This piece closes the top of a drone motor's spinning bell and joins its magnet ring, shaft and propeller. Heights are from the motor's mounting face.

- Shaft: a 5.53 mm seat above a 7 mm flange whose top is at 14.2. The cap is pressed on.
- Steel ring: 26 mm bore from 12.7 up to its end at 15, outside 27.6 mm. The fit alone must hold it, down to -10 °C.
- Fourteen magnets of 21 degrees, 22.3 mm inside and 24.96 mm outside, tops at 12.9, need even spacing.
- Coils reach 13.8 and need cooling air.
- The propeller sits at 17.2 on a face 11 mm across.
- Torque 0.112 N m; up to 38,600 rpm unloaded.
- 8,000 a year.

At 38,600 rpm the cap has to be light and run true, so it is turned from 7075-T6, then milled and anodised.

The web's underside is at 14.2 mm, resting on the shaft's flange and 0.4 mm above the coils. Five windows through the 1.7 mm web let air through. The spokes between them are 2.4 mm wide; at their inner ends the torque puts under 4 N on each.

The spigot for the steel ring is 26.06 mm, which gives 0.04 to 0.08 mm of interference with both tolerances. Aluminium shrinks more than steel, but 30 K of cooling takes back only 0.009 mm.

Below the spigot hangs a crown of fourteen fingers, each 4.4 degrees wide. They leave notches of 21.3 degrees, so the magnets space themselves while their glue sets. A raised 11 mm seat carries the propeller.

CAD program (CadQuery, mm):

```python
"""Bell cap. A magnet sits in each notch of its crown, the first on +X."""

import math
import cadquery as cq

BELL_D = 27.6
POLES = 14
RING_Z, RING_H = 5, 10
RING_SEAT = 26
SPIGOT_Z, SPIGOT_BORE, SPIGOT_LEAD, WEB_Z = 12.9, 23.5, 0.4, 14.2
WEB_TOP, RIM_TOP, RIM_D, SEAT_Z, SEAT_D = 15.9, 16.4, 24.4, 17.2, 11
CAP_WINDOWS, CAP_WINDOW, CAP_SPOKE = 5, (6.3, 11.7), 2.4
WINDOW_R = 1.6  # corners of the milled windows
FINGER_H, FINGER_D, FINGER_ARC = 1.2, 24.9, 4.4  # a crown on the cap spaces the magnets
HUB_BORE = 5.5
RING_PRESS = 0.06
LEAD_IN = 0.3


def turned(x, y, angle):
    c, s = math.cos(math.radians(angle)), math.sin(math.radians(angle))
    return x * c - y * s, x * s + y * c


def turn_profile(*points):
    """The half section (radius, height) of a round piece, ready to revolve."""
    return cq.Workplane("XZ").polyline(points).close()


def spoke_window(count, inner, outer, spoke):
    """The window on +X between two of count spokes, ready to extrude from the underside of the web."""
    corners = []
    for radius, way in ((outer - WINDOW_R, -1), (outer - WINDOW_R, 1), (inner + WINDOW_R, 1), (inner + WINDOW_R, -1)):
        corners.append(turned(radius, 0, way * (180 / count - math.degrees(math.asin((spoke / 2 + WINDOW_R) / radius)))))
    a, b, c, d = corners
    return (
        cq.Workplane("XY", origin=(0, 0, WEB_Z))
        .moveTo(*a)
        .threePointArc((outer - WINDOW_R, 0), b)
        .lineTo(*c)
        .threePointArc((inner + WINDOW_R, 0), d)
        .close()
        .offset2D(WINDOW_R)
    )


spigot, shoulder, bore = (RING_SEAT + RING_PRESS) / 2, RING_Z + RING_H, HUB_BORE / 2
tip = SPIGOT_Z - FINGER_H
finger = turn_profile(
    (SPIGOT_BORE / 2, tip), (FINGER_D / 2, tip), (FINGER_D / 2, SPIGOT_Z), (SPIGOT_BORE / 2, SPIGOT_Z)
).revolve(FINGER_ARC, (0, 0), (0, 1))
window = spoke_window(CAP_WINDOWS, *CAP_WINDOW, CAP_SPOKE).extrude(WEB_TOP - WEB_Z)

cap = turn_profile(
    (bore + LEAD_IN, WEB_Z), (SPIGOT_BORE / 2, WEB_Z), (SPIGOT_BORE / 2, SPIGOT_Z), (FINGER_D / 2, SPIGOT_Z), (spigot, SPIGOT_Z + SPIGOT_LEAD), (spigot, shoulder),
    (BELL_D / 2, shoulder), (BELL_D / 2, RIM_TOP - 0.7), (BELL_D / 2 - 0.7, RIM_TOP), (RIM_D / 2, RIM_TOP), (RIM_D / 2, WEB_TOP), (SEAT_D / 2, WEB_TOP),
    (SEAT_D / 2, SEAT_Z), (bore, SEAT_Z), (bore, WEB_Z + LEAD_IN)
).revolve(360, (0, 0), (0, 1))
for i in range(CAP_WINDOWS):
    cap = cap.cut(window.rotate((0, 0, 0), (0, 0, 1), i * 360 / CAP_WINDOWS))
for i in range(POLES):
    cap = cap.union(finger.rotate((0, 0, 0), (0, 0, 1), (i + 0.5) * 360 / POLES - FINGER_ARC / 2))

result = cap
```
